An aircraft's elevator is made in two halves, glued together on the centreline. Yours is the right one, which the servo drives; the left half follows through the joint. 100 a year.

Distances are from the hinge line, a 2 mm carbon rod, and from the centreline. A lug on the fin, 4 mm wide and 4.8 mm across, holds the rod in the middle; the tail tip holds it beyond y 268. The surface is 10.7 mm thick at the hinge and 60 mm long behind it at y 0, going to 5.8 and 27 mm at the tip. The wall in front is 2.5 mm ahead of the hinge.

The left half has a round 3.2 mm hole 10 mm aft, and a slot 21 mm aft. The 2 mm horn plate sits at y 23: tongue 4 to 11 mm aft, its end 0.8 mm below the hinge, shoulder 6.5 mm below.

Travel is ±20°. Each half needs 0.10 N m at 25 m/s. It warms by 40 K.

The joint on the centreline passes 0.10 N m to the left half. Two 3 mm pegs, 11 mm apart, match its hole and slot: they line up the halves, and would alone see about 9 N. Behind them a 1.8 mm end rib reaches 26 mm aft and gives the glue its area.

The rest is a hollow shell of sintered PA12 with 0.7 mm skin, printed with the hinge upright. Its nose is cut away for the first 2.5 mm, to clear the fin's lug. Bearings drilled to 2.05 mm sit beside the lug, 4.5 mm long, and at the outer end, 4 mm long, and a rib at y 140 steadies the rod.

The outer end stops at y 266.5. Nylon grows about 1.2 mm over this length in 40 K, so 1.5 mm keeps it free. A 32° bevel lets the nose turn 20° without touching the wall.

The thin outer end is delicate: it is estimated to yield at 11 N, still to be tested.

CAD program (CadQuery, mm):

```python
"""Right elevator. x runs aft from the hinge line, y down toward the horn, z from the centreline to the outer end (the brief's y)."""

import math
import cadquery as cq

SKIN = 0.7
EDGE = 1.0  # thickness of every trailing edge
FIT = 0.2  # play of printed bores and pockets
LEAD_IN = 0.4
PEG_D, PEG_L = 3, 2.5  # locating pegs at the glued seams
TAIL = [(0, 1078, 1222, 0, 0.09, 0), (268, 1083, 1189, 0, 0.09, 0)]
TAIL_END = TAIL[1][0]
ELEVATOR_X, ELEVATOR_HORN, HINGE_LUG = 1162, 23, 4
ROD_D = 2
NOSE_R = 1.9
END_GAP = 0.5
BEVEL = 32
FREE_GAP = 1.5  # at the outer ends of elevator and ailerons: nylon grows 1.2 in 268 over 40 K, carbon stays
HINGE_BORE = 2.05
BEARING_L = 4
LINK_T = 2
HORN_SEAT, HORN_FOOT, HORN_TONGUE = 6.5, (2.5, 15), (4, 11)
TAIL_TONGUE = 0.8


def block(x, y, z):
    """A box from its three ranges."""
    return cq.Workplane(origin=(x[0], y[0], z[0])).box(x[1] - x[0], y[1] - y[0], z[1] - z[0], centered=False)


def about(centre, size):
    return centre - size / 2, centre + size / 2


def spread(pair, by):
    return pair[0] - by, pair[1] + by


ALL = (-1500, 1500)


def foil_row(rows, at):
    """Straight from the first row to the second."""
    return [a + (b - a) * (at - rows[0][0]) / (rows[1][0] - rows[0][0]) for a, b in zip(*rows)]


def half_thickness(row, u):
    """NACA four-digit thickness at the part u of the chord, opened to a printable trailing edge."""
    return 5 * row[4] * (row[2] - row[1]) * (0.2969 * u**0.5 - 0.126 * u - 0.3516 * u**2 + 0.2843 * u**3 - 0.1036 * u**4) + EDGE / 2 * u


def flap_end(rows, at, hinge_x):
    """Half thickness at the hinge and chord behind it."""
    row = foil_row(rows, at)
    return half_thickness(row, (hinge_x - row[1]) / (row[2] - row[1])), row[2] - hinge_x


def flap_section(half, chord, depth=0):
    """A control surface's section about its hinge: a bevelled nose, then straight flanks."""
    shoulder = -NOSE_R + (half - 1) * math.tan(math.radians(BEVEL))
    corners = [
        cq.Vector(x, y, 0)
        for x, y in (
            (-NOSE_R, -1),
            (shoulder, -half),
            (chord, -EDGE / 2),
            (chord, EDGE / 2),
            (shoulder, half),
            (-NOSE_R, 1),
        )
    ]
    ways = [(b - a).normalized() for a, b in zip(corners, corners[1:] + corners[:1])]
    aft = (2 * depth + 0.8 - EDGE) * chord / (2 * half - EDGE) if depth else 0
    inset = [depth, depth, aft, depth, depth, depth]
    points = []
    for k, p in enumerate(corners):
        shift = (ways[k] * inset[k - 1] - ways[k - 1] * inset[k]) * (1 / ways[k - 1].cross(ways[k]).z)
        points.append(((p + shift).x, (p + shift).y))
    return points


ELEVATOR_ENDS = (HINGE_LUG / 2 + END_GAP, TAIL_END - FREE_GAP)
ROOT = flap_end(TAIL, 0, ELEVATOR_X)
TIP = flap_end(TAIL, ELEVATOR_ENDS[1], ELEVATOR_X)


def flap(depth=0):
    """The elevator's body between its two end sections, or the room inside it at a depth below its skin."""
    return (
        cq.Workplane("XY")
        .polyline(flap_section(*ROOT, depth))
        .close()
        .workplane(offset=ELEVATOR_ENDS[1])
        .polyline(flap_section(*TIP, depth))
        .close()
        .loft(ruled=True)
    )


start, last = ELEVATOR_ENDS
horn_z = about(ELEVATOR_HORN, LINK_T + 2.4)

# ribs: (from, to, reach aft)
ribs = [
    (-1, 7, 9),
    (-1, 1.8, 26),
    (*about(140, 3), 3),
    (last - BEARING_L, last + 1, 3),
    (*horn_z, HORN_FOOT[1]),
]
room = flap(SKIN)
for a, b, reach in ribs:
    room = room.cut(block((-5, reach), ALL, (a, b)))

# It turns on a drilled bearing at each end; the ribs between only stiffen the rod.
inner_bearing = cq.Workplane("XY").circle(HINGE_BORE / 2).extrude(start + BEARING_L + 1)
rod = (
    cq.Workplane("XY", origin=(0, 0, start + BEARING_L + 2))
    .circle((ROD_D + FIT) / 2)
    .extrude(last - start - 2 * BEARING_L - 4)
)
elevator = (
    flap()
    .cut(room)
    .faces(">Z")
    .workplane(origin=(0, 0, 0))
    .cskHole(HINGE_BORE, HINGE_BORE + 2 * LEAD_IN, 90, depth=BEARING_L + 1)
    .cut(inner_bearing)
    .cut(rod)
)

# horn seat and the pocket for the horn's tongue
elevator = elevator.union(block(HORN_FOOT, (1, HORN_SEAT), horn_z)).cut(
    block(spread(HORN_TONGUE, FIT / 2), (TAIL_TONGUE - 0.1, HORN_SEAT), about(ELEVATOR_HORN, LINK_T + FIT))
)

elevator = elevator.cut(block((-5, 3.4), ALL, (-1, start)))  # room for the fin's hinge lug

ELEVATOR_PEGS = [(x, 0) for x in (10, 21)]

pegs = (
    cq.Workplane("XY")
    .pushPoints(ELEVATOR_PEGS)
    .circle(PEG_D / 2)
    .extrude(-PEG_L)
    .faces("<Z")
    .edges()
    .chamfer(LEAD_IN)
)

result = elevator.union(pegs)
```
